Please design the panel that the wearer's lower back leans on in a powered walking frame.

It is carried by two feet bonded to its rear face. Each foot offers a strip from 49 to 70 mm either side of the middle, reaching 78 mm above and below the level of the rear cross-tube, and hollowed to a radius of 400 mm. On the front goes a soft liner 5 mm thick, bonded on. A push-on rubber trim runs all round the rim and can't follow sharp corners.

The panel should support the back from about 80 mm below the tube's level to about 100 above it. When both hips help at full torque, the back presses with about 400 N, spread by the liner. Expect sweat and body warmth. One per frame, 150 a year.

The feet give the curve: one radius of 400 mm, bent in one direction only. A flat sheet can take that shape, so I cut a blank from 2 mm ABS and form it hot over a mandrel. At 150 a year this needs no moulding tool.

The blank is 184 wide and 190 high, from 84 below the tube's level to 106 above. It therefore overlaps both feet on every side. The corners have a radius of 30 so that the trim runs round without kinking.

400 N over that area is 0.0114 MPa. Across the 98 mm between the feet, a flat strip would see 0.0114 × 98² / 8 × 6 / 2² ≈ 21 MPa, about half of what ABS bears. There are no holes: feet, liner and trim are all bonded, so nothing hard comes through to the back.

The model, in CadQuery:

```python
"""Back pad.

X is to the wearer's left, Y to the rear and Z up, from the middle of the hip axis. The rear cross-tube's level is Z = 90.
"""

import math
import cadquery as cq

SHELL_T = 2
WAIST_BACK = 107
BACK_PAD_EDGE = [(4, 6, 30), (188, 6, 30), (188, 196, 30), (4, 196, 30)]
BACK_PAD_R = 400

CENTRE_Y = WAIST_BACK - 1.5 - BACK_PAD_R
MIDDLE_R = BACK_PAD_R - SHELL_T / 2


def rounded_corners(corners):
    """Seven points (along the course, up) round each corner (x, y, corner radius)."""
    arcs = []
    for n, (x, y, r) in enumerate(corners):
        first = math.radians(180 + 90 * n)
        cx = x - r * (math.cos(first) - math.sin(first))
        cy = y - r * (math.sin(first) + math.cos(first))
        angles = [first + math.radians(15 * k) for k in range(7)]
        arcs.append([(cx + r * math.cos(a), cy + r * math.sin(a)) for a in angles])
    return arcs


def section(y):
    """The pad's outline, projected from the axis of its curve onto the upright plane at y."""
    half = 96 / BACK_PAD_R
    arcs = [
        [((y - CENTRE_Y) * math.tan(half - s / MIDDLE_R), z) for s, z in arc]
        for arc in rounded_corners(BACK_PAD_EDGE)
    ]
    path = cq.Workplane("XZ", origin=(0, y, 0)).moveTo(*arcs[-1][-1])
    for arc in arcs:
        path = path.lineTo(*arc[0]).spline(arc[1:], includeCurrent=True)
    return path.close().val()


# The sides run towards the axis of the curve, so they are square to the pad's faces
outline = cq.Solid.makeLoft([section(90), section(110)], True)

result = (
    cq.Workplane("XY", origin=(0, CENTRE_Y, 0))
    .circle(BACK_PAD_R)
    .circle(BACK_PAD_R - SHELL_T)
    .extrude(201)
    .intersect(cq.Workplane(obj=outline))
)
```
